We need a thread anchor for the ends of a moulded insulating post, 400,000 a year. Take the seating face as datum, with depth measured into the post.

An M10 x 1.5 screw enters on the axis, up to 11 mm deep, and is tightened to 30 N m, about 15 kN of preload. The plate or busbar that it clamps has an 11 mm hole and must bear on the anchor's face.

Glass-filled polyester is moulded round the anchor at about 10 MPa and must not get into the thread. Count on 150 MPa before it crushes. In the worst case the screw pulls outwards with 25 kN, and the whole tightening torque may reach the compound.

A second anchor faces this one across the compound, at up to 1,000 V in service and 40 kV in an impulse. Stay within 18.5 mm of depth and 27 mm across.

Pull-out governs. At 150 MPa, 25 kN needs at least 167 mm² of shoulder facing the mouth. A 23 mm flange behind a hexagon of 15 across flats gives 220 mm², and the taper up to the 14 mm neck adds 41, so the compound sees 96 MPa. The hexagon takes the torque, with about 90 MPa at its corners.

At this volume I cold form the blank from C10C wire. The outside only widens towards the flange, so there is no undercut. The hole is blind, with a 1.5 mm floor that keeps compound out. It is 16.5 mm deep: 12 of full thread, then room for the tap's lead and 2.25 mm clear. Tapping and zinc plating follow.

Between the neck and the 11 mm countersink, the face has 59 mm², or 255 MPa under preload. That leaves little room for more torque. The closed end has a 2 mm radius to ease the electric field towards the other anchor.

The part in FreeCAD (millimetres):

```python
"""Insert."""

from math import cos, radians, sin, tan

import FreeCAD as App
import Part
from FreeCAD import Vector

THREAD_D = 10  # ISO 965 M10 x 1.5 - 6H, for the screws of bar and plate, tightened to 30 N m
PITCH = 1.5
THREAD_DEPTH = 12  # full thread
TAP_DEPTH = THREAD_DEPTH + 1.5 * PITCH  # with the lead of a bottoming tap
CORE_D = THREAD_D - PITCH
CORE_DEPTH = TAP_DEPTH + 1.5 * PITCH
CORE_R = 0.3  # nose of the extrusion punch
MOUTH_D = 11  # 90 degree countersink
NECK_D = 14
NECK_L = 2.5
NECK_TAPER = 30  # degrees a side, from neck to shank
INSERT_L = 18  # leaves 9 of compound between the inserts
SHANK_AF = 15  # hexagon against turning
SHANK_D = SHANK_AF / cos(radians(30))
CORNER_R = 0.5
SHANK_R = 0.2  # where it meets the flange
FLANGE_D = 23  # holds the 25 kN with which the screw may pull outwards
FLANGE_T = 3.5
FLANGE_R = 0.8
END_R = 2  # eases the electric field at the closed end
SHANK_Z = -NECK_L - (SHANK_D - NECK_D) / 2 / tan(radians(NECK_TAPER))
FLANGE_Z = FLANGE_T - INSERT_L


def edges_at(shape, z):
    """The edges whose centre is at height z."""
    return [e for e in shape.Edges if abs(e.CenterOfMass.z - z) < 1e-3]


def make_anchor():
    """The outside of an insert, which is also its room in the body."""
    # Round neck and hexagon shank
    profile = Part.makePolygon([
        Vector(0, 0, 0), Vector(0, 0, FLANGE_Z),
        Vector(SHANK_D / 2, 0, FLANGE_Z), Vector(SHANK_D / 2, 0, SHANK_Z),
        Vector(NECK_D / 2, 0, -NECK_L), Vector(NECK_D / 2, 0, 0), Vector(0, 0, 0)])
    shank = Part.Face(profile).revolve(Vector(0, 0, 0), Vector(0, 0, 1), 360)
    corners = [Vector(SHANK_D / 2 * cos(radians(a)), SHANK_D / 2 * sin(radians(a)), 0)
               for a in range(0, 360, 60)]
    hexagon = Part.Face(Part.makePolygon(corners + corners[:1])).extrude(Vector(0, 0, FLANGE_Z))
    hexagon = hexagon.makeFillet(CORNER_R, edges_at(hexagon, FLANGE_Z / 2))
    shank = shank.common(hexagon)
    # Flange at the closed end, deep in the compound
    flange = Part.makeCylinder(FLANGE_D / 2, FLANGE_T, Vector(0, 0, -INSERT_L))
    flange = flange.makeFillet(FLANGE_R, edges_at(flange, FLANGE_Z))
    flange = flange.makeFillet(END_R, edges_at(flange, -INSERT_L))
    anchor = shank.fuse(flange).removeSplitter()
    # The sides and corners of the hexagon are shorter than the rim of the flange
    foot = [e for e in edges_at(anchor, FLANGE_Z) if e.Length < SHANK_AF]
    return anchor.makeFillet(SHANK_R, foot)


core = Part.makeCylinder(CORE_D / 2, CORE_DEPTH, Vector(0, 0, -CORE_DEPTH))
core = core.makeFillet(CORE_R, edges_at(core, -CORE_DEPTH))
thread = Part.makeCylinder(THREAD_D / 2, TAP_DEPTH, Vector(0, 0, -TAP_DEPTH))
mouth = Part.makeCone(MOUTH_D / 2, 0, MOUTH_D / 2, Vector(0, 0, 0), Vector(0, 0, -1))

result = make_anchor().cut(core).cut(thread).cut(mouth)
Part.show(result)
```
